This piece joins a toy robot's head to its trunk and lets a child turn the head. Datum: the underside of the trunk's neck ring, on the neck's axis; mm.

- The trunk's ring runs from 0 to 3.0 up, bore Ø11.3. It is split, and closes round the post.
- The head's floor runs from 7.6 to 12.0 up, also split. Its hole is 9.55 mm square, R0.5, one corner straight ahead; the head must not turn on the post.
- An O-ring, 9.5 x 1, rides on the post and rubs in the bore, so that the head stays put.
- Turning ends at 30° each way, against two upright ribs 7.5 either side of the centreline, from 4.8 behind the axis to the back wall. They start 3.4 below the datum.
- A plug of 5.4 x 3.0 and five Ø0.8 wires pass up the middle.
- It bears 90 N up or down for 10 s, and 0.45 N·m at the stops.
- Yearly need: 200,000.

Since ring and floor both close round the post, it can be one spool with flanges and no fasteners. I mould it in ABS, with two slides for the waisted outside and a core for the bore. The bore tapers from 7.5 to 7.0 mm, and the plug's 6.2 mm diagonal still passes.

The journal is 11 mm. Its groove is 9.7 mm at the root, which leaves 0.8 mm for the 1 mm cord: a 0.2 mm squeeze. The wall there is 1.2 mm, and 90 N over 31 mm² is only 3 MPa. Flanges of 15.6 mm below the ring and 14.6 mm above the head's floor take the pull. Between them a square shank of 9.5 mm carries the head.

A lug 4.4 mm wide reaches 11 mm back. Turned by 30°, its corner lies 7.4 mm from the centreline, right at the rib. There 0.45 N·m makes 53 N, about 19 MPa at the lug's root.

The model, in CadQuery:

```python
"""Neck post. Heights are from the ground that the toy stands on: the underside of the trunk's neck ring, the datum, lies at z = 210.37. The front is toward -y."""

import math
import cadquery as cq

BOSS_DRAFT = 0.8
NECK_RING_BORE = 9.5
SQUEEZE = 0.2
GROOVE = 1.3
GROOVE_IN = SQUEEZE / 2
NECK_D, NECK_JOURNAL, NECK_BORE = 13.4, 11, 7  # the bore passes a 3-way ZH plug
NECK_FLANGE, NECK_LUG, NECK_RING_Z = 15.6, (4.4, 11), 211.5
NECK_Z = (207.4, 210.2, 213.8, 217.6, 222.3, 223.9)  # lower flange, journal, collar, square, upper flange


def tan(degrees):
    return math.tan(math.radians(degrees))


def diamond(across, start, end):
    """A square shank that stands on its corners in the parting."""
    return (
        cq.Workplane("XY", origin=(0, 0, start))
        .polygon(4, across + 0.4)
        .extrude(end - start)
        .edges("|Z")
        .fillet(0.5)
    )


def revolved(profile):
    """Revolves (radius, z) corners about z."""
    return cq.Workplane("XZ").polyline(profile).close().revolve(360, (0, 0, 0), (0, 1, 0))


foot, journal, collar, square, flange, top = NECK_Z
bore, r, root = NECK_BORE / 2, NECK_JOURNAL / 2, NECK_RING_BORE / 2 + GROOVE_IN
groove = [
    (r, NECK_RING_Z - GROOVE / 2 - 0.06),
    (root, NECK_RING_Z - GROOVE / 2),
    (root, NECK_RING_Z + GROOVE / 2),
    (r, NECK_RING_Z + GROOVE / 2 + 0.06),
]

neck = revolved([
    (bore + 0.1, foot),
    (NECK_FLANGE / 2, foot),
    (NECK_FLANGE / 2, journal - 0.15),
    (r, journal),
    *groove,
    (r, collar - 0.3),
    (NECK_D / 2, collar - 0.2),
    (NECK_D / 2, square + 0.1),
    (bore, square + 0.35),
])
neck = neck.union(diamond(NECK_D - 0.4, square, flange + 0.5))
neck = neck.union(revolved([
    (bore, flange + 0.05),
    (NECK_D / 2 + 0.6, flange + 0.25),
    (NECK_D / 2 + 0.6, top),
    (bore, top),
]))

lug_start = NECK_JOURNAL / 2 + 1
lug = cq.Workplane("XY", origin=(0, lug_start, foot)).box(
    NECK_LUG[0], NECK_LUG[1] - lug_start, journal - 0.4 - foot, centered=(True, False, False)
)
neck = neck.union(lug)  # meets the stops

start, end = foot - 1, top + 1
bore_r = (NECK_BORE + 0.5) / 2
neck = neck.cut(revolved([
    (0, start),
    (bore_r, start),
    (bore_r - (end - start) * tan(BOSS_DRAFT), end),
    (0, end),
]))

result = neck
```
